This is the rear half of a robot's base cover, which floats and serves as its bumper. Quantity: 300 a year.

Datum: robot centre on the floor, x across, y to the rear, z up.
- The front half meets it at y = 0, where the outside is 239.6 mm from the centre. Screwed lap strips join them from inside.
- The cabinet above is 460 x 510 mm with R65 corners. The cover must lead it by at least 5 mm all round.
- Switching edges stand inside the corners, R67 about (±165, 190), from z = 121 to 141 with noses rounded R9, and need a 1 mm gap.
- Two support blocks are bonded to the inner side walls at y = 135, z = 163.
- Sensors look out above. The lowest beam crosses y = 228 at z = 212, falling 18 degrees.
- The lower edge stays at least 30 mm off the floor.

A push of 50 N must move it whole. It gets scuffed and wiped.

A large, smooth cover at 300 a year suits thermoforming: ABS sheet, drawn into a hollow tool with the rear face at the bottom. The outside then takes the tool's shape, which is the side that touches people and lines up with the front half.

Drawing thins the sheet. Two shells formed together, lower edge to lower edge, have about 0.56 m2 of surface from a mouth of 0.19 m2, three times as much. A wall of 3 mm on average therefore takes 9 mm sheet, and a plug to carry it into the corners.

The shell leaves the tool lengthwise, so its sides widen by 3.6 mm from corner to seam, about 1.1 degrees. The sloping top rises 2 mm for the same reason. A shallow groove, 13 mm wide, runs round each corner and along the side in the draw direction.

Outer corners of R71 leave R68 inside a 3 mm wall, 1 mm off the switching edges. The corners thin most, and the gap grows by what they lose; ABS strip bonded inside them brings it back to 1 mm. The rear face at y = 261 leads the cabinet by 6 mm.

The trim cuts the lower edge at z = 34 and an opening above that ends at y = 228. The rim there is about 208 mm high, below the sensor beam. No screw holes are needed, since strips and blocks are bonded in.

The part in build123d (millimetres):

```python
"""Rear shell, built with its closed face toward -y; in place it is turned half round about the z axis."""

from functools import cache
from itertools import pairwise
from math import acos, atan2, cos, degrees, hypot, radians, sin, tan
from build123d import *

WIDTH, DEPTH, CORNER_R = 460, 510, 65
HALF_W, HALF_D = WIDTH / 2, DEPTH / 2
CORNER_X, CORNER_Y = HALF_W - CORNER_R, HALF_D - CORNER_R
WALL = 3
SIDES = (-1, 1)
CLEAR = {3: 3.4, 4: 4.5, 5: 5.5, 6: 6.6, 8: 9, 10: 11}
PANEL_HOLE = 16.2  # for the charging socket, in the front half only
SHELL_Z, SHELL_LEAD = 34, 6  # they stand proud of the cabinet all round, so that they touch first
SHELL_REACH, SHELL_R = HALF_D + SHELL_LEAD, CORNER_R + SHELL_LEAD
SHELL_PROFILE = [(0, 10), (0, 176), (22, 201), (61, 227.6)]  # (inset, height)
SHELL_BULGE, SHELL_RISE, GROOVE_DRAFT = 3.6, 2, 1.5  # the shells widen and rise toward the seam for draft
SHELL_DRAFT = atan2(SHELL_BULGE, CORNER_Y)
OPENING_W, OPENING_D, OPENING_R, RIM_NOTCH_X, RIM_NOTCH_D = 394, 456, 38, -120, 12
GROOVE_Z, GROOVE_W, GROOVE_DEPTH, GROOVE_FLANK, GROOVE_R, GROOVE_LIP_R, GROOVE_X = 114.5, 13, 2.5, 35, 2, 8, 116
GROOVE_END_FRONT, GROOVE_END_REAR = 116, 16  # from the seam
SEAM_SCREW_Y, SEAM_SCREW_Z = -10, (44, 146)
CONTACT_Z = 140
CONTACT_PITCH = 26
CONTACT_SCREW_X = 20
TERMINAL_X = 9
TERMINAL_HOLE = 11
SOCKET_X = 57
SOCKET_Z = 143
RECESS_W = 38
RECESS_H = 35
RECESS_DEPTH = 7
RECESS_R = 1.5
TOP_Z = 191
UP = (0, 0, 1)
FRONT = (0, -1, 0)
BACK = (0, 1, 0)
LEFT = (-1, 0, 0)


def level(z):
    return Plane.XY.offset(z)


def across(y):
    """The upright plane at y, with sketch axes x and z; it faces the front."""
    return Plane.XZ.offset(-y)


def discs(points, d, plane=Plane.XY):
    with BuildSketch(plane) as sketch:
        with Locations(*points):
            Circle(d / 2)
    return sketch.sketch


def pads(points, w, h, r=0, plane=Plane.XY):
    with BuildSketch(plane) as sketch:
        with Locations(*points):
            RectangleRounded(w, h, r) if r else Rectangle(w, h)
    return sketch.sketch


def outline(corners, plane=Plane.XY):
    """A closed outline through corners (x, y), or (x, y, radius) where it is rounded."""
    runs = []
    for before, corner, after in zip(corners[-1:] + corners[:-1], corners, corners[1:] + corners[:1]):
        p, r = Vector(*corner[:2]), corner[2] if len(corner) > 2 else 0
        a, b = (Vector(*before[:2]) - p).normalized(), (Vector(*after[:2]) - p).normalized()
        half = acos(max(-1, min(1, a.dot(b)))) / 2
        runs.append((p + a * (r / tan(half)), p + (a + b).normalized() * (r / sin(half) - r), p + b * (r / tan(half))) if r else (p,))
    edges = []
    for run, following in zip(runs, runs[1:] + runs[:1]):
        if len(run) == 3:
            edges.append(Edge.make_three_point_arc(*run))
        if (run[-1] - following[0]).length > 1e-6:
            edges.append(Edge.make_line(run[-1], following[0]))
    face = Face(Wire(edges))
    return plane * (face if face.normal_at().Z > 0 else -face)


def shifted(points, distance):
    """The polyline moved to its left by distance."""
    normals = [Vector(a[1] - b[1], b[0] - a[0]).normalized() for a, b in pairwise(points)]
    mitres = [normals[0], *((m + n) / (1 + m.dot(n)) for m, n in pairwise(normals)), normals[-1]]
    return [(p[0] + m.X * distance, p[1] + m.Y * distance) for p, m in zip(points, mitres)]


def tub(profile, wall, radius, corner, draft, run, rise=0):
    """The solid inside a wall of (inset, height) corners that runs along the front, round both corners, and back along the sides."""
    points = shifted([(corner - inset, z) for inset, z in profile], wall)
    (_, z0), (_, z1) = points[0], points[-1]
    section = [(0, z0), points[0], *((*p, radius - wall) for p in points[1:-1]), points[-1], (0, z1)]
    centre, along = Vector(CORNER_X, -CORNER_Y, 0), Vector(sin(draft), cos(draft), 0)
    end = centre + along * run
    with BuildPart() as part:
        extrude(outline([(0, centre.Y), (centre.X, centre.Y), (end.X, end.Y), (0, end.Y)], level(z0)), z1 - z0)
        extrude(outline(section, Plane(centre, FRONT, LEFT)), CORNER_X, dir=LEFT)
        revolve(outline(section, Plane(centre, FRONT, LEFT)), Axis(centre, UP), 90 - degrees(draft))
        extrude(outline(section, Plane(centre, (along.Y, -along.X, 0), -along)), run * hypot(1, rise), dir=along + Vector(0, 0, rise))
        mirror(about=Plane.YZ)
    return part.part


def shell_side(inset, y):
    """Half the width, at y, of a shell that reaches forward from the seam."""
    return CORNER_X + (SHELL_R - inset) / cos(SHELL_DRAFT) + (y + CORNER_Y) * tan(SHELL_DRAFT)


def groove(end, wall):
    """The groove round the right corner, which stops end short of the seam."""
    draft, lip = radians(GROOVE_DRAFT), GROOVE_W / 2
    floor, foot = SHELL_R - GROOVE_DEPTH, lip - (GROOVE_DEPTH - 0.2) / tan(radians(GROOVE_FLANK))
    middle, foot, lip, mouth = shifted([(floor, 0), (floor, foot), (SHELL_R - 0.2, lip), (SHELL_R + 0.3, lip + 4)], wall)
    side = [(*foot, GROOVE_R + wall), (*lip, GROOVE_LIP_R - wall), mouth]
    upper, whole = [middle, *side, (mouth[0], 0)], side + [(r, -z, *rest) for r, z, *rest in reversed(side)]
    centre, along = Vector(CORNER_X, -CORNER_Y, GROOVE_Z), Vector(sin(draft), cos(draft), 0)
    run, out = CORNER_Y - end, Vector(cos(draft), -sin(draft), 0)
    start = centre - Vector(CORNER_X - GROOVE_X, 0, 0)
    with BuildPart() as part:
        revolve(outline(upper, Plane(start, FRONT, LEFT)), Axis(start, BACK), -180)
        extrude(outline(whole, Plane(centre, FRONT, LEFT)), CORNER_X - GROOVE_X, dir=LEFT)
        revolve(outline(whole, Plane(centre, FRONT, LEFT)), Axis(centre, UP), 90 - degrees(draft))
        extrude(outline(whole, Plane(centre, out, -along)), run, dir=along)
        revolve(outline(upper, Plane(centre + along * run, out, -along)), Axis(centre + along * run, out), -180)
    return part.part


@cache
def shell_form(front, wall):
    """The solid inside a base shell's outer face (wall 0) or inner face; it runs on past the trim."""
    with BuildPart() as part:
        add(tub(SHELL_PROFILE, wall, 9, SHELL_R, SHELL_DRAFT, CORNER_Y + 30, SHELL_RISE / CORNER_Y))
        cut = groove(GROOVE_END_FRONT if front else GROOVE_END_REAR, wall)
        add([cut, cut.mirror(Plane.YZ)], mode=Mode.SUBTRACT)
        if front:
            grown = wall * tan(radians(42))
            extrude(pads([(SOCKET_X, SOCKET_Z)], RECESS_W + 2 * grown, RECESS_H + 2 * grown, 5 + grown, across(wall - SHELL_REACH)), -RECESS_DEPTH, taper=6, mode=Mode.SUBTRACT)
            for depth, radius in ((0, WALL + 2.5 - wall), (RECESS_DEPTH, RECESS_R + wall)):
                rim = [e for e in part.edges() if hypot(e.center().X - SOCKET_X, e.center().Z - SOCKET_Z) < RECESS_W]
                fillet([e for e in rim if abs(e.center().Y + SHELL_REACH - wall - depth) < 0.01], radius)
    return part.part


def seam_screw_plane(side, z):
    return Plane((side * shell_side(0, SEAM_SCREW_Y), SEAM_SCREW_Y, z), z_dir=(side * cos(SHELL_DRAFT), -sin(SHELL_DRAFT), 0))


CONTACT_SCREWS = [(x * CONTACT_SCREW_X, CONTACT_Z + z * CONTACT_PITCH / 2) for z in SIDES for x in SIDES]
TERMINALS = [(TERMINAL_X, CONTACT_Z + z * CONTACT_PITCH / 2) for z in SIDES]
front = False

with BuildPart() as part:
    add(shell_form(front, 0))
    add(shell_form(front, WALL), mode=Mode.SUBTRACT)
    split(bisect_by=across(-0.2), keep=Keep.TOP)
    split(bisect_by=level(SHELL_Z), keep=Keep.TOP)
    extrude(pads([(0, 0)], OPENING_W, OPENING_D, OPENING_R, level(TOP_Z)), 60, mode=Mode.SUBTRACT)
    if front:
        extrude(discs([(RIM_NOTCH_X, -OPENING_D / 2)], RIM_NOTCH_D, level(TOP_Z)), 60, mode=Mode.SUBTRACT)
        extrude(discs(CONTACT_SCREWS, CLEAR[3], across(-SHELL_REACH)), -WALL - 1, mode=Mode.SUBTRACT)
        extrude(discs(TERMINALS, TERMINAL_HOLE, across(-SHELL_REACH)), -WALL - 1, mode=Mode.SUBTRACT)
        for plane in (seam_screw_plane(s, z) for s in SIDES for z in SEAM_SCREW_Z):
            extrude(discs([(0, 0)], CLEAR[3], plane), WALL + 1, both=True, mode=Mode.SUBTRACT)
        extrude(discs([(SOCKET_X, SOCKET_Z)], PANEL_HOLE, across(-SHELL_REACH)), -15, mode=Mode.SUBTRACT)

result = part.part
```
